Requirements for the turning stud under a microscope's mirror fork, with the top face of its bearing socket as datum:

- The socket has a 5 mm bore, 15.5 mm long, and a 9.5 mm top face on which the stud rests and turns.
- Above, the fork is 0.8 mm sheet with a flat seat 7 mm wide and a 3.4 mm hole. It sits 7 mm over the datum and is held by an M3 x 5 screw from above.
- Below the socket come a coil spring, 4.5 mm long when fitted, a 0.5 mm shim with a 5 mm bore, and an E-clip DIN 6799 size 3.2, 0.6 mm thick. They draw the stud down so that the mirror stays where it is turned.
- The base's underside is 23.5 mm below the datum; nothing may reach the bench.
- 1,500 a year, in a room where things get splashed.

All of it lies on one axis, so the stud is a single turning in C360 brass, nickel plated.

The head is 6 mm across and 7 mm high, which sets the fork's height and fits its 7 mm flat. Below it the shaft is 4.95 mm, for 0.05 mm of play in the socket. The step between them is the shoulder that the spring pulls down on the socket, and its friction holds the mirror's direction.

The clip's groove follows from the stack: 15.5 of socket, 4.5 of spring and 0.5 of shim put its upper face 20.5 mm down. It is 3.2 mm in diameter and 0.65 mm wide for the 0.6 mm clip. A 1.5 mm tail below keeps the clip on, and the stud ends at 22.65 mm, still inside the base.

The M3 thread is 5 mm deep. The screw uses 4.2 mm of it, and the drill's point stays within the head.

The model, in CadQuery:

```python
"""Swivel stud."""

from math import radians, tan
import cadquery as cq

PITCH = {2.5: 0.45, 3: 0.5, 4: 0.7, 6: 1, 8: 1, 12: 1}  # M8 and M12 are fine threads
BREAK = 0.3  # chamfer of small turned edges
PLAY = 0.05  # running fits, off the shaft
BOSS_T = 10.5
SOCKET_H = 5
STUD_D = 6
STUD_H = 7
SOCKET_L = BOSS_T
STUD_TAP = 5
STUD_DRILL = 5.9
SWIVEL_D, E_GROOVE_D, E_CLIP_T, STUD_TAIL = 5, 3.2, 0.6, 1.5  # groove for DIN 6799 3.2
COIL_L = 4.5
COIL_SHIM_T = 0.5
E_GROOVE_Z = -SOCKET_H - SOCKET_L - COIL_L - COIL_SHIM_T


def drill_point(d):
    return d / 2 / tan(radians(118 / 2))


def drilled(d, depth):
    """A blind hole down from z = 0, ending in the drill's point."""
    return (
        cq.Workplane("XZ")
        .polyline([(0, 0), (d / 2, 0), (d / 2, -depth), (0, -depth - drill_point(d))])
        .close()
        .revolve(360, (0, 0, 0), (0, 1, 0))
    )


def tap_drill(m):
    return round(m - PITCH[m], 2)


def tapped(m, z, tap_depth, drill_depth):
    """A blind thread down from z."""
    thread = cq.Workplane("XY").circle(m / 2).extrude(-tap_depth)
    return thread.union(drilled(tap_drill(m), drill_depth)).translate((0, 0, z))


d = SWIVEL_D - PLAY
stud = (
    cq.Workplane("XY")
    .circle(STUD_D / 2)
    .extrude(STUD_H)
    .faces("<Z")
    .workplane()
    .circle(d / 2)
    .extrude(-E_GROOVE_Z)
    .faces("<Z")
    .workplane()
    .circle(E_GROOVE_D / 2)
    .extrude(E_CLIP_T + PLAY)
    .faces("<Z")
    .workplane()
    .circle(d / 2)
    .extrude(STUD_TAIL)
    .faces("<Z")
    .edges()
    .chamfer(BREAK)
    .cut(tapped(3, STUD_H, STUD_TAP, STUD_DRILL))
)

result = stud
```
